- Keeps the level in a shallow pool of disinfectant by working a feed valve through a lever.
- Datum: the lever's pivot axis. The float hangs under the lever's far end, where a 4 mm hole lies 73 mm from the pivot. The lever is 4 mm thick and its underside is 2 mm below the axis.
- On the other side, 14 mm from the pivot, the lever must push the valve open with 0.6 N when the tank is empty and 1.05 N when it is full.
- Wanted level: 8 to 20 mm below the pivot.
- The lever swings down by 9°. The pool's floor is 50 mm below the pivot; walls leave a radius of 31 mm round the float.
- Lever and fastener add 0.03 N at the float.
- Always wet; taken out for cleaning.
- 1,000 a year.

The float opens the valve by its weight, so it needs weight as well as buoyancy. A solid PP cylinder has both, resists disinfectant and can't fill through a leak. It is turned from rod, which needs no mould for so simple a shape.

With 44 mm diameter and 33 mm height it weighs 0.45 N. A full tank asks 1.05 × 14 / 73 = 0.20 N at the float, so the water carries 0.45 + 0.03 − 0.20 = 0.28 N and the float sinks in by about 19 mm. With an empty tank it is about 24 mm. The level thus stays about 11 to 16 mm below the pivot.

The height is nearly the most that fits: with the lever 9° down, the outer bottom edge is 0.6 mm above the floor, and 1 mm more would touch. A blind 2.8 mm pilot, 12 mm deep, takes a 3.5 mm tapping screw through the lever.

CAD program (CadQuery, mm):

```python
"""Float. Solid PP, 0.45 N when dry: it holds the pool 16 to 11 below the lever's pivot, from a full tank to an empty one.
The origin is the middle of its top face, which lies on the lever's underside: 2 below the pivot's axis and 73 along the lever."""

import math
import cadquery as cq

BOSS_PILOT = 2.8
FLOAT_D = 44.0
FLOAT_H = 33.0

POINT = math.tan(math.radians(31))
FLOAT_PILOT_DEPTH = 12.0

r, pilot = FLOAT_D / 2, BOSS_PILOT / 2
result = (
    cq.Workplane("XZ")
    .polyline([
        (0, -FLOAT_H),
        (r, -FLOAT_H),
        (r, -1),
        (r - 1, 0),
        (pilot, 0),
        (pilot, -FLOAT_PILOT_DEPTH),
        (0, -FLOAT_PILOT_DEPTH - pilot * POINT),
    ])
    .close()
    .revolve(360, (0, 0, 0), (0, 1, 0))
)
```
